A quadcopter's battery is strapped to a flat, smooth deck and must not creep when the craft brakes or rolls. This part goes between the two.

- Battery and payload press down with up to 80 N.
- Four screw heads, 5.7 mm across and 1.65 mm high, stand on the deck under the battery. From the craft's centre, with y toward the tail, they are at (±10.3, −41) and (±18.7, 30.3) mm. The battery's soft wrapping must not touch them.
- The deck is only 29 mm wide between y = −23 and 16.
- The deck has windows under the battery. On each side, from 5 to 10.8 mm off the centreline, one lies between y = −21 and −9 and one between y = 22 and 42, each with one slanting end.
- It must stay on the deck when the battery is changed.
- It is in plain view, and the brand wants it to look distinctive.
- 10,000 a year, at very low cost.

Grip and a standoff height are all that is asked, so a flat piece of self-adhesive rubber does both. It is 2 mm thick, which lifts the battery 0.35 mm above the screw heads. The pad has about 1,530 mm² of area, but 180 mm² of it hangs over the deck's windows, where it neither bears nor sticks. On the other 1,350 mm², 80 N presses with only 0.06 MPa and the gap stays.

A steel-rule die cuts it in one stroke, and any outline costs the same. The shape can therefore carry the styling: a toothed figure about 108 mm long and 26 mm wide, symmetrical about the centreline. It stays inside the deck's narrow part and passes between the screw heads. Corners are rounded to 0.8 mm, so the rule can be bent round them and the tips are less ready to peel.

The part in build123d (millimetres):

```python
"""Battery pad."""

from build123d import *

PAD_T = 2
PAD_OUTLINE = [(0, -42.5), (4.5, -38.5), (8.3, -31), (10.5, -21), (4.5, -12), (13, -16), (11.8, -7.5), (5.3, -2), (5.3, 14.5), (13.5, 8.5), (12.3, 17.5), (6.5, 23), (9.3, 30), (8.5, 34), (4.8, 39), (4.3, 57), (2.5, 63), (0, 67)]
PAD_R = 0.8


def whole(half):
    """A half outline with its mirror image."""
    return half + [(-x, y) for x, y in reversed(half) if x]


def rounded(corners, radius=0):
    """A polygon with all its corners rounded."""
    area = sum(a[0] * b[1] - b[0] * a[1] for a, b in zip(corners, corners[1:] + corners[:1]))
    with BuildSketch() as sketch:
        Polygon(*(corners if area > 0 else corners[::-1]), align=None)
        if radius:
            fillet(sketch.vertices(), radius)
    return sketch.sketch


with BuildPart() as pad:
    extrude(rounded(whole(PAD_OUTLINE), PAD_R), PAD_T)

result = pad.part
```
